A pepper mill's grind is set by a nut on top of its spindle, and this part sits beneath that nut, turns with the spindle and holds the nut at six places in each turn. Heights start at the top face of the spindle's upper bush, whose 11 mm flange stands 1 mm proud of the frame: the 4 mm square spindle, turned to 5 mm across its corners, ends 2.5 to 4.9 mm up and continues as an M4 stud; the nut's underside, 11.6 mm across with six radial notches 0.45 mm deep, rests at 7 mm. A spring of 6.8 mm inside diameter and 2.5 N surrounds the middle and must have a seat, another pulls the nut down with 11 to 17 N, and 10,000 a year are needed, on show.

The nut must feel no drag from the frame, so this part is keyed to the spindle and rides on the bush. I cast it in zinc, because knurl, socket and clicks then all come from the die.

A knurled disc, 16.5 mm across and 2.5 mm thick, gives the outer spring its seat. Its underside is recessed 0.7 mm over the bush's flange, which keeps the disc 0.3 mm off the frame. A hub 6.6 mm across rises inside the spring to meet the nut. On its top, six radial ridges 0.35 mm high with 45 degree flanks drop into the notches, and the nut can ride over them by hand.

The square socket tapers from 4.4 to 4.25 mm for draft, with 0.9 mm corner radii. They leave about 0.6 mm of hub wall; sharp corners would leave little over 0.2 mm. Above the socket, a 4.2 mm bore clears the stud.

The model, in FreeCAD:

```python
"""Collar. z = 0 is the disc's underside, 0.7 mm below the top face of the bush."""

import FreeCAD as App
import Part
from FreeCAD import Vector
from math import cos, radians, sin

FRAME_TOP = 98.5
FLANGE_D = 11
THRUST_T = 1
COLLAR_D, COLLAR_T, COLLAR_H, COLLAR_KNURLS, COLLAR_Z = 16.5, 2.5, 7.7, 54, FRAME_TOP + 0.3
COLLAR_RECESS = FRAME_TOP + THRUST_T - COLLAR_Z  # it takes the top bush's flange
COLLAR_HUB_R, COLLAR_SQUARES, COLLAR_SOCKET, COLLAR_BORE = 3.3, (4.4, 4.25), 5.9, 4.2
CLICKS = 6
CLICK_R = 2.7
CLICK_H = 0.35

ORIGIN = Vector(0, 0, 0)
Z_AXIS = Vector(0, 0, 1)


def polar(radius, angle):
    return Vector(radius * cos(radians(angle)), radius * sin(radians(angle)), 0)


def star(count, radii, places=(0, 0.5)):
    """Corners of a toothed outline: the radii of one tooth, at their places within its pitch."""
    return [polar(r, (k + place) * 360 / count) for k in range(count) for r, place in zip(radii, places)]


def click(height):
    """A radial ridge with flanks of 45 degrees"""
    width = 2 * height + 0.1
    foot, crest = width / 2, width / 2 - height
    start = CLICK_R - 2 * 0.6  # inside the bore
    profile = Part.makePolygon([
        Vector(start, -foot, 0),
        Vector(start, foot, 0),
        Vector(start, crest, height),
        Vector(start, -crest, height),
        Vector(start, -foot, 0),
    ])
    bar = Part.Face(profile).extrude(Vector(CLICK_R - start, 0, 0))
    end = Part.makeCone(foot, crest, height, ORIGIN, Z_AXIS, 180)
    end.rotate(ORIGIN, Z_AXIS, -90)
    end.translate(Vector(CLICK_R, 0, 0))
    return bar.fuse(end).removeSplitter()


def rounded_square(square, radius, z):
    half = square / 2
    c = half - radius
    middle = c + radius * cos(radians(45))
    side = Part.LineSegment(Vector(half, -c, z), Vector(half, c, z)).toShape()
    corner = Part.Arc(Vector(half, c, z), Vector(middle, middle, z), Vector(c, half, z)).toShape()
    return Part.Wire([edge.rotated(ORIGIN, Z_AXIS, 90 * k) for k in range(4) for edge in (side, corner)])


corners = star(COLLAR_KNURLS, (COLLAR_D / 2, COLLAR_D / 2 - 0.35))
collar = Part.Face(Part.makePolygon(corners + corners[:1])).extrude(Vector(0, 0, COLLAR_T))
collar = collar.cut(Part.makeCylinder(FLANGE_D / 2 + 0.3, COLLAR_RECESS))

# hub inside the lock spring
hub = Part.makeCone(COLLAR_HUB_R, COLLAR_HUB_R - 0.1, COLLAR_H - COLLAR_T, Vector(0, 0, COLLAR_T))

ridge = click(CLICK_H).translated(Vector(0, 0, COLLAR_H))
ridges = [ridge.rotated(ORIGIN, Z_AXIS, k * 360 / CLICKS) for k in range(CLICKS)]
collar = collar.multiFuse([hub] + ridges).removeSplitter()

lower, upper = (
    rounded_square(square, 0.9, z) for square, z in zip(COLLAR_SQUARES, (COLLAR_RECESS, COLLAR_SOCKET))
)
socket = Part.makeLoft([lower, upper], True, True)
collar = collar.cut(socket)
collar = collar.cut(Part.makeCylinder(COLLAR_BORE / 2, COLLAR_H + 1))

result = collar
Part.show(result)
```
